The camera head of a classroom robot turns on a small servo whose horn stays still. This piece bridges two rails and holds that horn. The datum is the pan axis, at the level of the rails' top faces.

- Rails: held level, 10 mm wide, with 3.2 mm holes for M3 screws 30.5 mm to the left and right.
- Horn: lies on top, its single arm pointing left. An M2 screw on the axis and a 1.7 mm tapping screw come from below. The arm has holes 7, 9, 11, 13 and 15 mm from the axis.
- Pan torque: up to 0.18 N m.
- Lifting the robot by its head pulls up on the axis with 7.8 N.
- Turning parts of the head come down to 6.3 mm above the datum within 23 mm of the axis.
- 3,000 a year, made by a plastics sheet-cutting shop; used indoors.

A straight bridge of 3 mm acrylic, laser-cut, is enough. It leaves 3.3 mm under the turning head. It measures 75 × 18 mm, with 5 mm cut off the corners, and reaches 2 mm past the rails' outer edges.

The lift bends it most. 7.8 N in the middle of a 61 mm span gives 7.8 × 61 / 4 = 119 N mm. Beside the 2.2 mm axis hole 15.8 mm is left, so the stress is 119 / 23.7 = 5 MPa.

The horn is held at two points, because a single centre screw would let it turn under 0.18 N m. A slot 6.5 mm long is centred 7 mm out, so the tapping screw can use the horn's hole at 7 or 9 mm. A round hole at 13 mm gives another place for it. Both are 2.2 mm wide, so the 1.7 mm screw passes freely and bites only in the horn.

CAD program (OpenSCAD, mm):

```openscad
// Deck. About the pan axis, at the middle of its thickness, 1.5 above the rails' top faces: x to the left, z up.

$fn = 96;

eps = 0.01;

T = 3;  // cast acrylic
M2_HOLE = 2.2;
M3_HOLE = 3.2;
HORN_HOLES = [7, 9, 11, 13, 15];
HORN_FAR = HORN_HOLES[3];
HORN_SLOT = [7, 6.5];  // middle from the axis, length
RAIL_X = 30.5;
DECK_L = 75;
DECK_W = 18;
DECK_CORNER = 5;

module octagon(width, height, corner) {
    hull() {
        square([width - 2 * corner, height], center = true);
        square([width, height - 2 * corner], center = true);
    }
}

// Slot and hole for the tapping screw of a horn that points along x.
module horn_seat() {
    hull()
        for (side = [-1, 1])
            translate([HORN_SLOT[0] + side * (HORN_SLOT[1] - M2_HOLE) / 2, 0])
                circle(d = M2_HOLE);
    translate([HORN_FAR, 0])
        circle(d = M2_HOLE);
}

module deck() {
    difference() {
        linear_extrude(height = T, center = true)
            octagon(DECK_L, DECK_W, DECK_CORNER);
        linear_extrude(height = T + 2 * eps, center = true) {
            for (x = [RAIL_X, -RAIL_X])
                translate([x, 0])
                    circle(d = M3_HOLE);
            circle(d = M2_HOLE);
            horn_seat();  // for the pan horn
        }
    }
}

deck();
```
